At the top of a telescopic lift's inner post, two rope sheaves must be held back to back; one such holder goes into each machine, 75 a year. The post is a tube of 60 mm outside diameter with M5 threads in two opposite sides, 7.5 mm below its end; from that end, the sheaves' common axis is 18 mm up, and their grooves run 45 mm to either side of the tube's axis, each on a hub that puts the groove 10 mm off its seat and is held by an M10 × 35 screw through 17 mm of hub. Each sheave pulls down with 980 N, the holder works inside a tube 148 mm across its flats, and a plate closes the space 110 mm above the post's end.

Groove and hub sizes put the two seats 70 mm apart, so 70 mm square bar in 6061 gives both faces with little cutting. A block faced and bored from bar is simpler at this number than a welded bracket, and its seats come out parallel.

A bore of 60.3 mm, 15 mm deep, drops over the tube. The rope load presses the block down on the tube's end, so the two M5 screws through the 5 mm walls only keep it from turning or lifting. They sit on the two faces without sheaves, where a key can reach them.

The M10 threads are 21 mm deep, twice the screw's diameter, which suits aluminium; the screws use 18 mm. The block is 50 mm high, leaving 17 mm of metal above the sheave axis, and is anodised with its threads masked.

The part in build123d (millimetres):

```python
"""Carrier head. Its underside is z = 0, so the post's end, on the floor of the bore, is at z = 15."""

from collections import defaultdict, namedtuple
from build123d import *

CARRIER_D = 60
HEAD_W = 70
HEAD_H = 50
HEAD_SUNK = 15
SHEAVE_UP = 18
TUBE_BOND = 0.3
PITCH = {3: 0.5, 4: 0.7, 5: 0.8, 6: 1, 8: 1.25, 10: 1.5}
TAP_DRILL = {3: 2.5, 4: 3.3, 5: 4.2, 6: 5, 8: 6.8, 10: 8.5}
CLEARANCE = {3: 3.4, 4: 4.5, 5: 5.5, 6: 6.6, 8: 9, 10: 11}
COUNTERBORE = {3: 6, 4: 8, 5: 10, 6: 11, 8: 13.5, 10: 18}
X = Vector(1, 0, 0)
Y = Vector(0, 1, 0)
LOW = (Align.CENTER, Align.CENTER, Align.MIN)
Drilling = namedtuple("Drilling", "at along d depth m thread sunk cone through reamed fine", defaults=(0, 0, 0, 0, True, False, 0))


def clear(m, points, along, depth, sunk=0):
    return [Drilling(Vector(p), along, CLEARANCE[m], depth, m, sunk=sunk) for p in points]


def tapped(m, points, along, thread, through=True):
    return [Drilling(Vector(p), along, TAP_DRILL[m], thread if through else thread + 1.6 * PITCH[m], m, thread, through=through) for p in points]


def drill(holes):
    """Cuts the holes from the part that is being built, like ones as one pattern."""
    patterns = defaultdict(list)
    for h in holes:
        patterns[h._replace(at=None, along=None)].append(Plane(h.at - h.along * 0.5, z_dir=h.along))
    for h, planes in patterns.items():
        over = 1 if h.through else 0.5
        with Locations(*planes):
            if h.thread < h.depth:
                Cylinder(h.d / 2, h.depth + over, align=LOW, mode=Mode.SUBTRACT)
            if h.thread:
                Cylinder(h.m / 2, h.thread + over, align=LOW, mode=Mode.SUBTRACT)
            if h.sunk:
                Cylinder(COUNTERBORE[h.m] / 2, h.sunk + 0.5, align=LOW, mode=Mode.SUBTRACT)
            if h.cone:
                Cone(h.cone / 2 + 0.5, 1, h.cone / 2 - 0.5, align=LOW, mode=Mode.SUBTRACT)


def rod(d, low, high, mode=Mode.ADD, at=(0, 0)):
    with Locations((*at, low)):
        Cylinder(d / 2, high - low, align=LOW, mode=mode)


HEAD_THREADS = [h for s in (-1, 1) for h in tapped(10, [(0, s * HEAD_W / 2, HEAD_SUNK + SHEAVE_UP)], Y * -s, 21, False)]
HEAD_SCREWS = [h for s in (-1, 1) for h in clear(5, [(s * HEAD_W / 2, 0, HEAD_SUNK / 2)], X * -s, (HEAD_W - CARRIER_D) / 2)]

with BuildPart() as head:
    Box(HEAD_W, HEAD_W, HEAD_H, align=LOW)
    rod(CARRIER_D + TUBE_BOND, 0, HEAD_SUNK, Mode.SUBTRACT)
    drill(HEAD_THREADS + HEAD_SCREWS)

result = head.part
```
